A 22 mm push rod runs through a 124 mm tube in a shielded wall and passes a 120 mm thick steel stack by a slot 25 mm wide. We need a piece that rides on the rod in front of the stack and shields that slot as well as the stack does.

Take the rod's axis at its highest position as datum. The slot reaches 12.5 mm above it and 21.4 mm below. The tube's axis lies 38 mm below and 28.75 mm to the right. In use the rod sinks by 8.9 mm and slides 24.4 mm each way. A 2.5 mm rod that only slides lengthwise runs parallel, 24 mm below and 2.25 mm to the left. Two 8 mm dowels stand 64 mm out of the stack, 16 mm below and 19.25 mm to either side. The rod has a level 4 mm cross hole for us, 90 mm in front of the stack at mid travel. 80 a year.

Only mass stops radiation, so the baffle is as long as the stack and of steel too: 12 cm x 7.85 = 94 g/cm². It is milled from S235 flat bar.

It is 30 mm wide, 2.5 mm more than the slot on each side, and slides between the dowels, which are 30.5 mm apart and keep it upright. Its foot is 24 mm below the rod. Its back is an arc of 61 mm radius, 1 mm off the tube when the rod is highest. When the rod sinks, a sliver up to 8 mm high opens above it; the tube leaves no room for more steel. There the baffle as drawn doesn't shield the slot as well as the stack does. Before it is made, a window 172 mm long and 32 mm wide must be cut in the tube over it, and its back must be raised by 8.9 mm, so that it lies 1 mm off the tube when the rod is lowest. It then reaches 61 mm from the tube's axis and covers the slot, which reaches 60.2 mm. When the rod is highest, the back stands out through the window to 61 + 8.9 = 69.9 mm at most; the room round the tube is free to 73.5 mm there. Farther from the stack, a bearing ring of 65.2 mm inner radius lies round the tube. The baffle comes under it only after a slide of 19 mm, when the rod has sunk by 5.1 mm and the back reaches 69.9 - 5.1 = 64.8 mm. With its back raised, the baffle must go into the tube with the rod at its lowest.

The bore is 22.5 mm, with a 4 mm cross pin at mid length. A slit 5 mm wide, open at the foot, straddles the thin rod and ends 1.5 mm above it at the lowest position. That leaves a web of 1.15 mm under the bore, which carries no load.

When the rod is highest, the slit lies open over the slot, from 12.4 to 21.4 mm below the rod: a window 5 mm wide and 9 mm high with no steel before it. There the baffle as drawn doesn't shield the slot as well as the stack does. Before it is made, the thin rod must be led 12 mm lower, 36 mm below the datum, with its hole in the stack moved to suit, and the slit must be left out. The cable that draws the thin rod at each end must run under a guide pulley, which holds it down, and the rod must be shortened so that it never reaches the pulleys. The foot, at its lowest 32.9 mm below the datum, then clears the thin rod by 36 - 1.25 - 32.9 = 1.85 mm.

CAD program (CadQuery, mm):

```python
"""Baffle."""

from math import cos, radians
import cadquery as cq

SHOULDER = (-25, 55)
EDGE = 0.5  # lead-in on seats and spigots
RUN = 0.03  # the cross pin's hole is so much over
IDLER_BEARING = (15, 24, 5)  # 6802
SHIM = (15, 21, 0.5)  # DIN 988
TUBE_D, TUBE_WALL = 130, 3
SHIELD_GAP = 1.5
ROOT_R = 22.5
EAR_R = 38
EAR_BLOCK = (20, 26, 12.5)
CABLE_ROD_D = 2.5
IDLER_R = 14
LONG_ROD_D = 22
BAFFLE_L, BAFFLE_W, BAFFLE_FOOT, BAFFLE_SLIT = 120, 30, 24, 5  # rides on the long rod and covers its slot in the shields
BAFFLE_HEADROOM = 1
BAFFLE_PLAY = 0.5
BAFFLE_PIN = (4, 30)

TUBE_BORE = TUBE_D - 2 * TUBE_WALL
IDLER_W = IDLER_BEARING[2]
IDLER_PITCH = IDLER_W + SHIM[2]
AZIMUTH_IDLERS = [IDLER_W / 2 - ROOT_R - IDLER_PITCH * k for k in (1, 2)]
ROD_X = -ROOT_R - EAR_BLOCK[2] / 2
SHOULDER_MIDDLE = sum(SHOULDER) / 2
ROD_LOW = EAR_R * cos(radians(SHOULDER[1] - SHOULDER_MIDDLE))  # the push rod's lowest height above the tube's axis
BAFFLE_SLIT_Y, BAFFLE_SLIT_TOP = AZIMUTH_IDLERS[1] - ROD_X, round(IDLER_R + CABLE_ROD_D / 2 + SHIELD_GAP - ROD_LOW, 1)


def make_baffle():
    """Rises and sinks with the push rod, whose axis is the z axis; +x is up, +y to the right, and +z points to the stack. Its back follows the tube's bore, and its slit straddles the thin rod."""
    block = cq.Workplane("XY", origin=(-BAFFLE_FOOT, 0, 0)).box(
        TUBE_BORE, BAFFLE_W, BAFFLE_L, centered=(False, True, False)
    )
    slit = cq.Workplane("XY", origin=(BAFFLE_SLIT_TOP - BAFFLE_FOOT, BAFFLE_SLIT_Y, 0)).box(
        BAFFLE_FOOT, BAFFLE_SLIT, BAFFLE_L, centered=(False, True, False)
    )
    pin_hole = (
        cq.Workplane("XZ", origin=(0, 0, BAFFLE_L / 2))
        .circle((BAFFLE_PIN[0] + RUN) / 2)
        .extrude(BAFFLE_W / 2, both=True)
    )
    return (
        cq.Workplane("XY")
        .moveTo(-EAR_R, -ROD_X)
        .circle(TUBE_BORE / 2 - BAFFLE_HEADROOM)
        .extrude(BAFFLE_L)
        .intersect(block)
        .cut(slit)
        .faces(">Z")
        .workplane(origin=(0, 0, BAFFLE_L))
        .hole(LONG_ROD_D + BAFFLE_PLAY)
        .edges("%CIRCLE")
        .edges(cq.selectors.RadiusNthSelector(0))
        .chamfer(EDGE)
        .cut(pin_hole)
    )


result = make_baffle()
```
